When a router's gantry overruns at the front, a rubber buffer gives way first, and then this part must stop the steel cross bar that ties the gantry together. Measured from the rear upper edge of a frame tube 80 mm wide with 7.5 mm corners, the bar's front face is flat from 12.5 to 43.5 mm above the tube's top, and it must halt 25 mm behind that edge to leave room for a finger. The motor can push with 2.6 kN, and a skewed gantry may put all of it on one stop. A bearing plate takes up the middle 96 mm of the tube's length, so a stop stands on each side of it: 600 a year.

The stop has to reach out 25 mm past the tube's edge and stand high enough to meet a face whose flat starts 12.5 mm up. A plain piece of S235 flat bar, 30 mm high and 20 wide, overlaps that flat by 17.5 mm.

I saw it 65 mm long: 25 mm sticks out, and 40 mm lies on the tube as a root to weld. The push runs along the length, so the overhang is pressed and hardly bent. What remains is tipping: 2.6 kN at 21 mm above the tube is 55 N m. The root touches the tube's flat over 32 mm, and a fillet weld of 3 mm throat runs along each side of it there. On those two throats the tipping makes about 54 MPa and the push itself 14, together 56; such a weld in S235 bears about 200.

The saw cut is the working face. Its length and the jig set the 25 mm, so there is nothing to adjust and nothing to come loose. No holes are needed.

The part in FreeCAD (millimetres):

```python
"""Front hard stop: x along the tube, y to the rear, z up.

The origin is the middle of the bar; the tube's rear upper edge lies at y = 7.5, z = -15.
"""

import FreeCAD as App
import Part
from FreeCAD import Vector

FINGER_GAP = 25
HARD_STOP = (20, 30)
HARD_STOP_ROOT = 40
length = FINGER_GAP + HARD_STOP_ROOT

stop = Part.makeBox(
    HARD_STOP[0], length, HARD_STOP[1],
    Vector(-HARD_STOP[0] / 2, -length / 2, -HARD_STOP[1] / 2),
)

result = stop
Part.show(result)
```
